We need one piece to tie the two inner frame rails of a combat robot together, just behind the front bulkhead. It also sets the side play of a swinging link.

Between the rails' facing sides sit two link blocks of 17.0 mm, the 38.0 mm wide link, and a 1.7 mm bush flange on each side of the link. The link needs 0.6 mm of end play in total.

Measure from the bulkhead's rear face and the rails' top edge. Each 10 mm thick rail has two countersunk holes for M4 x 20 screws, 7 and 18 mm behind the bulkhead and 6 mm below the edge. A lever and a cable tube leave you room up to 26 mm back, from 4 mm above the edge to 14 mm below it.

A side blow can push or pull the rails with 0.8 kN. Indoor use; light weight matters.

The length is the size that matters. Blocks, link and flanges add up to 34 + 38 + 3.4 = 75.4 mm, and 0.6 mm of play makes it 76.0. The ends must be flat and parallel, so I mill the bar to length from 12 mm 6061 plate and leave the plate's thickness as it comes.

It is 25 mm deep, 1 mm inside the room limit. That takes both screws at each end, 11 mm apart, so the bar can't turn and it helps to keep the rails square. The M4 threads lie in the middle of the thickness, with 4 mm of metal above and below. They are 12 mm deep, and the screws reach 10 mm into them.

A pull of 0.8 kN puts 0.4 kN on each screw, or about 46 MPa on its 8.8 mm² stress area. The bar itself hardly notices. It weighs about 60 g, so I cut no pockets.

The model, in CadQuery:

```python
"""Cross member. Its length sets the end play of the front link.

y = 0 is the bulkhead's rear face, and z = 0 lies 6 mm below the rails' top edge.
"""

import math
import cadquery as cq

PITCH = {3: 0.5, 4: 0.7, 5: 0.8, 6: 1.0, 8: 1.25}
INNER_X = 38
BULKHEAD_Y, BULKHEAD_T = 31, 8
RAIL_Y0 = BULKHEAD_Y + BULKHEAD_T
CROSS_Y1, CROSS_T, CROSS_SCREW_Y = 64, 12, (46, 57)


def turned(outline):
    """A solid of revolution about z from (radius, z) corners."""
    return cq.Workplane("XZ").polyline(outline).close().revolve(360, (0, 0, 0), (0, 1, 0))


def tapped_hole(d, depth):
    """A blind thread, with its tap drill three pitches deeper."""
    core, bottom = round(d - PITCH[d], 1) / 2, depth + 3 * PITCH[d]
    return turned([(0, 0), (d / 2, 0), (d / 2, -depth), (core, -depth), (core, -bottom), (0, -bottom - core * math.tan(math.radians(31)))])


member = cq.Workplane("XY").box(2 * INNER_X, CROSS_Y1 - RAIL_Y0, CROSS_T, centered=(True, False, True))
for side in (1, -1):
    screw_hole = tapped_hole(4, 12).rotate((0, 0, 0), (0, 1, 0), side * 90)
    for y in CROSS_SCREW_Y:
        member = member.cut(screw_hole.translate((side * INNER_X, y - RAIL_Y0, 0)))

result = member
```
